A quartz wafer carrier is pushed by hand over a perforated metal floor inside a plasma chamber. The floor is 192 mm long and full of 21 mm holes, in which the carrier's 5 mm thick end plates would catch. We need the part it slides on, one under each side.

Measure from the floor's top face and front edge, backward positive. The end plates stand with their lower edges 10 mm above the floor. Their outer faces are at 24.5 and 167.5 mm. A quartz cross bar, 8 mm deep from front to back, hangs in front of the floor's edge with its top at floor level; it stops the carrier when it is pushed home, and this part has to carry it.

The loaded carrier weighs 1.1 kg, and the push is about 10 N. Oxygen plasma, up to 170 °C, and nothing metallic in the carrier. 60 pieces a year.

What the carrier needs is a sole longer than any hole. A straight bar does that: it rests on the metal between the 21 mm holes wherever the carrier stands, where short feet could drop in.

It is quartz, so that it can be fused to the end plates and the cross bar, and because it survives the plasma without shedding metal. It is cut from bar, and annealed after fusing.

The height is 10 mm, the distance from floor to end plates. The length is 175.5 mm: from the rear plate's outer face at 167.5 mm to 8 mm beyond the floor's front edge, where the whole depth of the cross bar can be fused beneath it.

The bar is 8 mm wide. The rear end plate stands on the bar's very end, which juts out over the holes as the carrier is pushed in. A hole is 21 mm long, and the flat sole begins 6 mm from the bar's end, after a ramp, so the end juts out up to 27 mm. There the plate puts 2.7 N on a lever of 24.5 mm: 66 N mm / 133 mm³ = 0.5 MPa, next to nothing for quartz. The long edges are rounded to 1 mm, so that they don't chip as they slide. The front end is square, and fused to the cross bar. The rear one leads as the carrier is pushed in, and if it were square too, its sharp lower edge would dip into a hole when the carrier tips, and catch or chip on the far rim. A radius of 1 mm is too little there: with the end 21 mm over a hole, lifting the front end plate by 6 mm dips the edge by 6 x 21 / 122 = 1 mm. So the rear end has a ramp underneath, which rises 3 mm over 5 mm, with its edges rounded to 1 mm. Lifted by 15 mm, the end dips 2.6 mm, and the ramp still meets the rim.

CAD program (OpenSCAD, mm):

```openscad
// Boat runner. It lies along z, from its rear end at z = 0 (167.5 behind the
// floor's front edge) forward; y is up, and the floor's top is at y = -5.

$fn = 96;

cage_l = 192;
boat_l = 143;
runner_w = 8;
runner_h = 10;
runner_l = (cage_l + boat_l) / 2 + runner_w;
corner_r = 1;
ramp_h = 3;  // the ramp under the rear end rises so far
ramp_l = 5;  // over this length, between its rounded edges

module rounded_rectangle(w, h, r) {
    offset(r = r)
        square([w - 2 * r, h - 2 * r], center = true);
}

hull() {
    // The bar, from the ramp forward
    translate([0, 0, ramp_l + corner_r])
        linear_extrude(height = runner_l - ramp_l - corner_r)
            rounded_rectangle(runner_w, runner_h, corner_r);

    // Over the ramp the rear end is square, where the end plate is fused on
    linear_extrude(height = corner_r)
        translate([0, (ramp_h + corner_r) / 2])
            rounded_rectangle(runner_w, runner_h - ramp_h - corner_r, corner_r);

    // The ramp's rounded corners: height over the floor, and place along z
    for (x = [-1, 1], corner = [[ramp_h, 0], [0, ramp_l]])
        translate([x * (runner_w / 2 - corner_r),
                   corner[0] + corner_r - runner_h / 2,
                   corner[1] + corner_r])
            sphere(r = corner_r);
}
```
